- End stop for the inward stroke of an electric screw cylinder. It travels with the ball nut.
- Datum: the rear face of the nut's flange, which is 62 mm across with two flats 48 mm apart. Its round edge carries a grease nipple, between two of the screws below, that must stay reachable.
- Six M6 cap heads stand on that face, 10 mm across and 6 mm high, on a 51 mm circle at 0, 45, 135, 180, 225 and 315 degrees from the line parallel to the flats.
- A 25 mm screw turns through the middle.
- The fixed steel face it meets is 17 mm away at the end of the working stroke; 5 mm must stay free.
- Steady 15 kN, or an estimated 33 J in one blow. Metal must not meet.
- Greasy surroundings. 400 a year, no mould, and no extra fasteners.

The screw heads are in the way, so I use them as the fixing. A 12 mm sheet of polyurethane, 95 Shore A, gets six holes of 9.7 mm and is pressed over the 10 mm heads. It fills the 17 mm less the 5 mm of free travel.

The outline is 56 x 48 mm with 22 mm corners. It stays within the outline of the nut's flange, so the nipple is free. It also cuts the holes open at their outer side, yet each still wraps more than half of its head and grips. An outline and holes in flat sheet are simple milling. The 31 mm bore clears the screw by 3 mm.

About 1,200 mm² remain, or 13 MPa at 15 kN. The heads end 6 mm below the surface, so metal meets only after 6 mm of squeeze. I estimate 3 mm under the steady load and 4 mm for the blow, both to be tested.

CAD program (FreeCAD, mm):

```python
"""Rear bumper."""

import FreeCAD as App
import Part
from FreeCAD import Vector

CAP_HEAD = {3: (5.5, 2.5), 4: (7, 3), 5: (8.5, 4), 6: (10, 5), 8: (13, 6)}  # ISO 4762: diameter, key
BUMPER_T = 12
BUMPER_TIGHT = 0.3
REAR_BUMPER_L, REAR_BUMPER_R, REAR_BUMPER_BORE = 56, 22, 31  # it lies on the ball nut's flange and grips the six screw heads
BALL_NUT_FLATS = 48
BALL_NUT_CIRCLE = 51
BALL_NUT_SCREW = 6
BALL_NUT_PATTERN = (-45, 0, 45, 135, 180, 225)

HEAD_HOLE = CAP_HEAD[BALL_NUT_SCREW][0] - BUMPER_TIGHT

part = Part.makeBox(REAR_BUMPER_L, BALL_NUT_FLATS, BUMPER_T, Vector(-REAR_BUMPER_L / 2, -BALL_NUT_FLATS / 2, 0))
corners = [e for e in part.Edges if e.BoundBox.ZLength > BUMPER_T / 2]
part = part.makeFillet(REAR_BUMPER_R, corners)

bore = Part.makeCylinder(REAR_BUMPER_BORE / 2, BUMPER_T)
head = Part.makeCylinder(HEAD_HOLE / 2, BUMPER_T, Vector(BALL_NUT_CIRCLE / 2, 0, 0))
heads = [head.rotated(Vector(0, 0, 0), Vector(0, 0, 1), angle) for angle in BALL_NUT_PATTERN]
part = part.cut([bore] + heads)

result = part
Part.show(result)
```
